Carry the autopilot and the radio of a survey drone side by side, and keep both square to the aircraft, since the autopilot senses its attitude.

Four posts support your part. Their screw holes, for 2.9 mm tapping screws, form a rectangle of 77 mm fore and aft by 64 mm across; its centre is the datum, x aft. Each unit is 50 × 36 mm and held by foam tape. Their centres are at x −9, y −25 for the autopilot and y 25 for the radio. They weigh 45 and 50 g.

The radio gives off 6 W through a 12 g heat sink, 25 mm square, that hangs 25 mm below it at x −7. A servo lead comes up from below, behind the units.

Everything goes in and out through the fuselage's top opening. Its half width is about 51 mm at x −43, 45 in the middle and 37 at x 43. Landings reach 115 g. Yearly need: 300.

At 115 g, units and heat sink press down with 0.107 × 115 × 9.81 = 121 N, shared by four posts. A 2 mm plate of PA12 is my choice for that, to be proved in the drop test. Printing it lets fences and openings come in one step without a tool.

The plate is 86 mm long and 88 wide, and tapers from its middle to 72 mm at the rear, so that it passes the narrowing opening.

Fences 2.5 mm high and 1.3 thick stand around three sides of each unit, with 0.1 mm of play at each face. They square the units; the tape holds them down and keeps them from sliding outward. The outer sides stay open, since the plate has no width to spare there.

The heat sink hangs through a 27 mm square window into the air below. A slot of 16 × 48 mm behind the units passes the servo lead with its plug. A third opening, under the autopilot, saves mass.

The model, in build123d:

```python
"""Avionics tray. It tapers with the fuselage, so that it lifts out through the top opening; fences square autopilot and radio to the aircraft."""

from build123d import *

SLIP = 0.2
RIB_WALL = 1.3
TRAY = (86, 88)
TRAY_X = 539
TRAY_T = 2
TRAY_HOLES = (77, 64)
AUTOPILOT = (50, 36, 17)
AVIONICS_X = 530
AVIONICS_Y = 25
SINK = 25
SINK_X = 532


def outline(points, radius=0.0):
    """A polygon whose corners are rounded by radius, or by a point's third number."""
    with BuildSketch() as shape:
        area = sum(a[0] * b[1] - a[1] * b[0] for a, b in zip(points, [*points[1:], points[0]]))
        Polygon(*[p[:2] for p in points[::1 if area > 0 else -1]], align=None)
        for p in points:
            if r := p[2] if len(p) > 2 else radius:
                fillet(shape.vertices().sort_by_distance((p[0], p[1], 0))[0], r)
    return shape.sketch.face()


x, y, rear = TRAY[0] / 2, TRAY[1] / 2, TRAY_HOLES[1] / 2 + 4
with BuildPart() as tray:
    with BuildSketch():
        add(outline([(-x, -y), (0, -y), (x, -rear), (x, rear), (0, y), (-x, y)], 4))
        with GridLocations(*TRAY_HOLES, 2, 2):
            Circle(1.6, mode=Mode.SUBTRACT)
        with Locations((AVIONICS_X - TRAY_X, -AVIONICS_Y)):
            RectangleRounded(32, 20, 5, mode=Mode.SUBTRACT)
        with Locations((SINK_X - TRAY_X, AVIONICS_Y)):
            RectangleRounded(SINK + 2, SINK + 2, 2, mode=Mode.SUBTRACT)
        with Locations((TRAY[0] / 2 - 15, 0)):
            RectangleRounded(16, 48, 5, mode=Mode.SUBTRACT)  # way of the tail servo's lead
    extrude(amount=TRAY_T)
    with BuildSketch(Plane.XY.offset(TRAY_T)):
        Rectangle(2 * x, 2 * rear)
        with Locations((AVIONICS_X - TRAY_X, 0)):
            Rectangle(AUTOPILOT[0] + SLIP + 2 * RIB_WALL, 2 * y, mode=Mode.INTERSECT)
            Rectangle(2 * x, 2 * AVIONICS_Y - AUTOPILOT[1] - SLIP - 2 * RIB_WALL, mode=Mode.SUBTRACT)
            with GridLocations(0, 2 * AVIONICS_Y, 1, 2):
                Rectangle(AUTOPILOT[0] + SLIP, AUTOPILOT[1] + SLIP, mode=Mode.SUBTRACT)
    extrude(amount=2.5)

result = tray.part
```
